- Carries the lower end of a micro servo's output gear and turns the angle sensor with it.
- Heights in mm from the output gear's lower face, up positive.
- Output gear, above: press seat 1.58 across up to height 2.2, then a D hole to 3.9 with its flat 0.55 from the axis.
- An intermediate gear, bore 1.615, spins freely on it from -2.30 to -0.05.
- Bush, bore 1.62, from -5.1 to -3.6. At stall it pushes with 43 N sideways.
- Sensor rotor: D hole 1.62, from -9.2 to -7.2; its flat, 0.53 from the axis, is a springy leaf that presses on the shaft's flat and takes up the play; closed floor at -9.35. It must keep a fixed angle to the output gear.
- 50,000 a year, greased, dry.

The bush pushes 4.35 mm below the output gear. 43 N × 4.35 mm is about 190 N·mm, and over the 0.40 mm³ of a 1.6 mm round that is 470 MPa. Hardened 420 stainless stands it, and gives the spinning gear a hard track.

The shaft is a plain pin without a shoulder: cut from wire and chamfered on a header, hardened, then ground centreless. The end of the upper flat stops it in the output gear instead.

Both flats lie in one plane, 0.55 mm from the axis, and are ground in one holding. That ties the sensor's angle to the output gear's without any setting. The upper flat is 1.5 mm long, and the D hole runs on 0.2 mm past it. The lower is 2.3 mm and ends at -6.6, well below the bush.

At 12.6 mm long, the shaft stops 0.45 mm above the sensor's floor, so the sensor bears no end load.

The part in CadQuery (millimetres):

```python
"""Drive shaft, upright. Its lower end is at z = 0, which is height -8.9 in the brief."""

import cadquery as cq

PIN_CHAMFER = 0.15
SHAFT_D = 1.6
SHAFT_L = 12.6
FLAT_AT, KEY_L, WIPER_FLAT_L = 0.55, 1.5, 2.3  # two flats in one plane: the upper keys into the output gear, the lower turns the wiper

shaft = (
    cq.Workplane("XY")
    .circle(SHAFT_D / 2)
    .extrude(SHAFT_L)
    .faces("<Z or >Z")
    .edges()
    .chamfer(PIN_CHAMFER)
)
for z, length in ((0, WIPER_FLAT_L), (SHAFT_L - KEY_L, KEY_L)):
    shaft = shaft.cut(
        cq.Workplane("XY", origin=(0, FLAT_AT, z))
        .box(SHAFT_D, SHAFT_D, length, centered=(True, False, False))
    )

result = shaft
```
